Under the steel deck of an indoor transport robot, a removable hatch and the fixed sheet round it meet along a seam, and this member carries both edges when somebody of 100 kg steps there. It is welded at its ends between two cross bearers of 60 x 30 mm box section, whose facing sides are 650 mm apart and whose tops touch the same 4 mm sheets. The seam runs lengthwise within 1 mm of the member's centre line, one M4 hatch screw comes down at mid-length, 15 mm to the hatch's side of that line, and cables begin 32 mm below the sheets. We need 80 a year.

One person standing at mid-span is 1 kN on 650 mm, or 163 Nm if the ends are taken as free to turn. A 60 x 30 x 4 mm box in S235 has a section modulus of about 5,400 mm³, so it sees some 30 MPa and bends about 0.3 mm.

The 60 mm width is there for the seam: between its 8 mm corner radii the top is flat for 44 mm, which gives each sheet a support at least 21 mm wide, and leaves room for the screw 15 mm from the middle. The 30 mm height matches the cross bearers and stays clear of the cables.

Wall thickness is settled by the thread. The hatch screw is tapped straight into the upper wall, and 4 mm gives M4 more than five turns, so no nut or insert is needed inside a closed tube.

The piece is a square saw cut at 650 mm and one tapped hole. It is powder coated after welding.

CAD program (CadQuery, mm):

```python
"""Long bearer."""

import cadquery as cq

LID_SCREWS = (342, 420)
BEARER_W, BEARER_H, BEARER_WALL, BEARER_R, BEARER_X, BEARER_Y = 60, 30, 4, 8, 355, 435


def box_section(w, h, wall, r, length):
    outer = cq.Workplane("XY").box(length, w, h).edges("|X").fillet(r)
    inner = (
        cq.Workplane("XY")
        .box(length, w - 2 * wall, h - 2 * wall)
        .edges("|X")
        .fillet(r - wall)
    )
    return outer.cut(inner)


LONG_BEARER_L = 2 * BEARER_X - BEARER_W
LONG_BEARER_HOLES = [(0, BEARER_Y - LID_SCREWS[1])]

bearer = (
    box_section(BEARER_W, BEARER_H, BEARER_WALL, BEARER_R, LONG_BEARER_L)
    .faces(">Z")
    .workplane(origin=(0, 0, 0))
    .pushPoints(LONG_BEARER_HOLES)
    .hole(4, BEARER_WALL)
)

result = bearer
```
